Three thin blades swing freely under a mower's disc at 2,800 rpm, and each needs a pivot that the owner can undo from below when the blades are blunt; 150,000 are needed a year, for wet grass. The blade is 0.61 mm thick with a 6 mm hole and pulls outward with 14 N; the disc has a threaded M4 insert, 5 mm across and 6 mm deep, flush with its underside.

The blade must stay loose however hard the screw is tightened, so a shoulder seats on the insert and sets the gap. It is 5.7 mm across and 1.2 mm long, which leaves the blade 0.3 mm of play in its hole and about 0.6 mm endwise.

The head is 9 mm across, so it laps the hole by 1.5 mm all round, and only 2.6 mm tall with a chamfered edge, since it runs through the grass. A 2.5 mm hexagon socket, 2 mm deep, takes a common key.

Above the shoulder a 3.1 mm neck, 1 mm long, lets the shoulder seat fully before the M4 thread begins. The load is slight: 14 / (5.7 x 0.61) = 4 MPa on the shoulder. So 304 stainless, headed from wire with a rolled thread and passivated, is strong enough and cheap at this number. The neck is narrower than the thread's 3.5 mm blank, so heading can't form it: it is turned in before the thread is rolled.

The disc shakes and runs either way, so tightening alone won't keep the screw in, and a loose one throws its blade. The thread therefore gets a locking patch after passivating. The patch wears each time the screw is undone, so new blades go on with new screws.

The model, in CadQuery:

```python
"""Blade screw. An M4 screw with a shoulder that the blade swings on. Drawn head up, with z = 0 under the head; in the mower the head is at the bottom."""

import math
import cadquery as cq

DISC_RIM = 1.2
SHOULDER_D, BLADE_SCREW_HEAD, BLADE_SCREW_L = 5.7, (9, 2.6), 6
NECK_D, NECK_L, BLADE_SCREW_KEY = 3.1, 1, (2.5, 2)  # relief of the M4 thread; socket: across flats, depth


def polar(r, degrees):
    return r * math.cos(math.radians(degrees)), r * math.sin(math.radians(degrees))


(head, tall), (flats, deep), neck, tip = BLADE_SCREW_HEAD, BLADE_SCREW_KEY, -DISC_RIM - NECK_L, -DISC_RIM - BLADE_SCREW_L
socket = (
    cq.Workplane("XY", origin=(0, 0, tall - deep))
    .polyline([polar(flats / math.sqrt(3), a) for a in range(0, 360, 60)])
    .close()
    .extrude(deep)
)
screw = (
    cq.Workplane("XZ")
    .polyline([(0, tall), (head / 2 - 0.8, tall), (head / 2, tall - 0.8), (head / 2, 0), (SHOULDER_D / 2, 0), (SHOULDER_D / 2, -DISC_RIM), (NECK_D / 2, -DISC_RIM), (NECK_D / 2, neck), (2, neck), (2, tip), (0, tip)])
    .close()
    .revolve(360, (0, 0, 0), (0, 1, 0))
    .cut(socket)
)

result = screw
```
